A rack under a pinion drives the racking shaft of a drawout circuit breaker. The long shaft would bend away from the rack, so the pinion needs a bearing at each end. Both are the same part: 6,000 a year.

From the pinion's axis:

- Hub: steel, 25 mm diameter. It sticks out 5.35 mm past the face of a steel guide plate.
- Guide plate: two M6, 22 mm in front of and behind the axis, level with it.
- The shaft is lowered into open slots; the bearing goes on afterwards from above.
- The fitter must be able to set the tooth mesh before tightening.

Load on each bearing: 1.7 kN horizontally, either way, and 0.6 kN upward. The hub turns 72°, slowly and greased. The pan is 20.7 mm below the axis and the breaker's underside 29 mm above. Indoors, −5 to 40 °C.

The rack pushes the pinion up and sideways, never down, so the bearing can be a saddle with an open bottom. It drops over the hub once the shaft is in place; a closed ring could not be fitted from above.

It is blanked from 4.76 mm phosphor bronze, which runs on the steel hub without a separate bush. Blanking leaves only about a third of an edge smooth and square, so the slot is blanked undersize and then milled to size. The hub sticks out 5.35 mm, so the plate's full thickness bears on it. The resultant load is √(1.7² + 0.6²) = 1.8 kN, and 1800 / (25 × 4.76) = 15 MPa, low for greased bronze.

The slot is 25.25 mm wide, for 0.25 mm of running clearance. Its sides go 9 mm below the axis, so metal stands behind the hub where the horizontal load acts. Above the hub 11.4 mm remains against the lift.

The 6.6 mm holes for M6 let the plate move 0.3 mm each way to set the mesh.

CAD program (build123d, mm):

```python
"""Pinion bearing."""

import math
from functools import partial
from build123d import *

PLATE5 = 4.76
CLEAR = {3: 3.4, 4: 4.5, 5: 5.5, 6: 6.6, 8: 9}  # clearance holes, ISO 273
CROSS_SHAFT = (119, 23)
PINION_HUB, PINION_BOLTS = (25, 28), [(CROSS_SHAFT[0] + s * 22, CROSS_SHAFT[1]) for s in (-1, 1)]  # diameter and end of the hubs


def heading(a, b):
    return math.degrees(math.atan2(b[1] - a[1], b[0] - a[0]))


def minus(a, b):
    return (a[0] - b[0], a[1] - b[1])


O = (0, 0)


def outline(*corners):
    """A polygon; a third number rounds that corner."""
    points = [c[:2] for c in corners]
    if sum(a[0] * b[1] - b[0] * a[1] for a, b in zip(points, points[1:] + points[:1])) < 0:
        points.reverse()
    with BuildSketch() as s:
        Polygon(*points, align=None)
        for radius in sorted({c[2] for c in corners if len(c) > 2 and c[2]}):
            wanted = [c[:2] for c in corners if c[2:] == (radius,)]
            fillet([v for v in s.vertices() if any(math.dist((v.X, v.Y), p) < 1e-5 for p in wanted)], radius)
    return s.sketch


def disc(centre, d):
    with BuildSketch() as s:
        with Locations(centre):
            Circle(d / 2)
    return s.sketch


def slot(a, b, width):
    with BuildSketch() as s:
        with Locations(((a[0] + b[0]) / 2, (a[1] + b[1]) / 2)):
            SlotCenterToCenter(math.dist(a, b), width, rotation=heading(a, b))
    return s.sketch


PLANES = {"x": (Plane.YZ, 1), "y": (Plane.XZ, -1), "z": (Plane.XY, 1)}


def pad(axis, start, end, *sketches, taper=0, mode=Mode.ADD):
    """Extrudes sketches along an axis from start to end; with taper they narrow on the way."""
    plane, sign = PLANES[axis]
    base, length = plane.offset(sign * start), sign * (end - start)
    solids = []
    for face in (f for s in sketches for f in s.faces()):
        solid = Solid.extrude(base * face, base.z_dir * length)
        if taper:
            walls = [f for f in solid.faces() if abs(f.normal_at().dot(base.z_dir)) < 0.5]
            solid = solid.draft(walls, base, math.copysign(1, length) * taper)
        solids.append(solid)
    add(solids, mode=mode)


cut = partial(pad, mode=Mode.SUBTRACT)


def holes(axis, start, end, d, centres, taper=0):
    cut(axis, start, end, *[disc(c, d) for c in centres], taper=taper)


with BuildPart() as p:
    pad("x", 0, PLATE5, outline((-31, -9, 4), (31, -9, 4), (31, 9, 6), (14, 24, 10), (-14, 24, 10), (-31, 9, 6)))
    cut("x", 0, PLATE5, slot(O, (0, -20), PINION_HUB[0] + 0.25))
    holes("x", 0, PLATE5, CLEAR[6], [minus(c, CROSS_SHAFT) for c in PINION_BOLTS])

result = p.part
```
